In front of a soldering machine's cabinet stands a jig with the work. It needs a support that the operator can shift sideways by at least 25 mm each way and lock again, because the iron can be leaned.

Datum: the cabinet's front face, the plane of its near side wall, and the bench. The front has two M4 threads, 24 mm above the bench, 12 and 42 mm inward from the wall plane. An opening in the front begins 55 mm up.

The jig's foot is 52 x 36 mm and must stand 5 mm above the bench, centred 70.5 mm ahead of the front and 37 mm outward from the wall plane. It has two M3 threads, 42 apart, in line with the machine's length. The iron comes down 80 mm ahead of the front with about 10 N, or 45 in a jam. Drops of solder fall on it. 400 a year.

The jig stands beside the wall plane while the threads lie inside it, so the plate is an L: a 40 mm deep strip along the front, and an arm 58 mm wide that runs out to 100 mm under the jig. One edge is folded up against the cabinet, to 36 mm above the bench.

The upright has one slot, 98 mm long and 4.5 wide. With screws 30 mm apart it gives 37 mm outward and 27 inward.

The jig's height leaves 5 mm, so I use 4 mm aluminium and keep 1 mm of air above the bench. A jam bends the fold with 45 x 76 = 3,420 N mm over 108 mm of width. That is 12 MPa on average, and more at the outer end, next to the jig.

It is laser-cut, bent and anodised, with a relief notch where the fold ends. The jig's screws are countersunk from below, since 1 mm leaves no room for heads. Two spare M4 threads are free for other fixtures.

CAD program (FreeCAD, mm):

```python
"""Work plate. Origin on its top, under the cabinet's front edge."""

import math
import FreeCAD as App
import Part
from FreeCAD import Vector

UP = Vector(0, 0, 1)
DOWN = Vector(0, 0, -1)
CLEAR = {2: 2.4, 3: 3.4, 4: 4.5, 5: 5.5, 6: 6.4, 8: 8.5}
SINK_D = {CLEAR[3]: 6.8, CLEAR[4]: 9}  # for ISO 10642 M3 and M4
CAB_L = 200
IRON_Y = -37
WORK_T, WORK_BEND, WORK_TOP = 4, 5, 5
WORK_L, WORK_WING, WORK_Y, WORK_ARM_Y = 100, 40, (-66, 86), -8
UPRIGHT_Y, UPRIGHT_TOP, WORK_SCREWS = (-22, 86), 36, [(12, 24), (42, 24)]
WORK_SLOT = (-17, 81)  # along the upright: the jig follows a tilted iron
WORK_SPARES = [(223, -53), (240, -24)]
JIG_X = 270.5
JIG_SCREW = 21
# kind, d, at, way, depth
WORK_BORES = [*[("tap", 4, Vector(x - CAB_L, y, 0), DOWN, WORK_T) for x, y in WORK_SPARES],
              *[("sink", CLEAR[3], Vector(JIG_X - CAB_L + a * JIG_SCREW, IRON_Y, -WORK_T), UP, WORK_T) for a in (-1, 1)]]


def rounded_outline(*corners):
    """A polygon of (x, y, corner radius)."""
    points = [Vector(x, y, 0) for x, y, radius in corners]
    edges, starts, ends = [], [], []
    arcs = []
    for i, (x, y, radius) in enumerate(corners):
        p = points[i]
        if not radius:
            starts.append(p)
            ends.append(p)
            arcs.append(None)
            continue
        back = (points[i - 1] - p).normalize()
        ahead = (points[(i + 1) % len(points)] - p).normalize()
        half = back.getAngle(ahead) / 2
        reach = radius / math.tan(half)
        middle = p + (back + ahead).normalize() * (radius / math.sin(half) - radius)
        starts.append(p + back * reach)
        ends.append(p + ahead * reach)
        arcs.append(Part.Arc(starts[i], middle, ends[i]).toShape())
    for i, arc in enumerate(arcs):
        if arc:
            edges.append(arc)
        edges.append(Part.LineSegment(ends[i], starts[(i + 1) % len(starts)]).toShape())
    return Part.Face(Part.Wire(edges))


def flange(start, length, t, r):
    """A right-angle fold, aft and up, from the edge of a sheet's outer face that runs along y from start."""
    centre = start + Vector(0, 0, r + t)
    aft, down = Vector(-1, 0, 0), DOWN
    slant = Vector(-1, 0, -1).normalize()
    outer = Part.Arc(start, centre + slant * (r + t), centre + aft * (r + t)).toShape()
    inner = Part.Arc(centre + aft * r, centre + slant * r, centre + down * r).toShape()
    profile = Part.Wire([
        outer,
        Part.LineSegment(centre + aft * (r + t), centre + aft * r).toShape(),
        inner,
        Part.LineSegment(centre + down * r, start).toShape(),
    ])
    return Part.Face(profile).extrude(Vector(0, length, 0))


def slot_outline(start, end, y, d):
    """A slot along x, between its overall limits."""
    r = d / 2
    a, b = start + r, end - r
    return Part.Face(Part.Wire([
        Part.LineSegment(Vector(a, y - r, 0), Vector(b, y - r, 0)).toShape(),
        Part.Arc(Vector(b, y - r, 0), Vector(end, y, 0), Vector(b, y + r, 0)).toShape(),
        Part.LineSegment(Vector(b, y + r, 0), Vector(a, y + r, 0)).toShape(),
        Part.Arc(Vector(a, y + r, 0), Vector(start, y, 0), Vector(a, y - r, 0)).toShape(),
    ]))


def machine(shape, bores):
    for kind, d, point, way, depth in bores:
        shape = shape.cut(Part.makeCylinder(d / 2, depth, point, way))
        if kind == "sink":
            shape = shape.cut(Part.makeCone(SINK_D[d] / 2, d / 2, (SINK_D[d] - d) / 2, point, way))
    return shape


corner, (near, far) = WORK_T + WORK_BEND, WORK_Y
relief = UPRIGHT_Y[0] - WORK_T
outline = rounded_outline((0, near, 18), (WORK_L, near, 9), (WORK_L, WORK_ARM_Y, 9), (WORK_WING, WORK_ARM_Y, 22), (WORK_WING, far, 22),
                          (corner, far, 0), (corner, UPRIGHT_Y[0], 0), (corner + 3, UPRIGHT_Y[0], 1.5), (corner + 3, relief, 1.5), (0, relief, 1.5))
plate = outline.extrude(Vector(0, 0, WORK_T)).translated(Vector(0, 0, -WORK_T))

fold = flange(Vector(corner, UPRIGHT_Y[0], -WORK_T), UPRIGHT_Y[1] - UPRIGHT_Y[0], WORK_T, WORK_BEND)

top = UPRIGHT_TOP - WORK_TOP
upright = rounded_outline((UPRIGHT_Y[0], WORK_BEND, 0), (UPRIGHT_Y[1], WORK_BEND, 0), (UPRIGHT_Y[1], top, 3), (UPRIGHT_Y[0], top, 3))
slot = slot_outline(WORK_SLOT[0], WORK_SLOT[1], WORK_SCREWS[0][1] - WORK_TOP, CLEAR[4])
upright = upright.extrude(Vector(0, 0, WORK_T)).cut(slot.extrude(Vector(0, 0, WORK_T)))
# stand it up: x to y, y to z, z to x
standing = App.Placement(Vector(0, 0, 0), App.Rotation(Vector(1, 1, 1), 120))
upright = upright.transformed(standing.toMatrix())

plate = plate.multiFuse([fold, upright]).removeSplitter()
result = machine(plate, WORK_BORES)
Part.show(result)
```
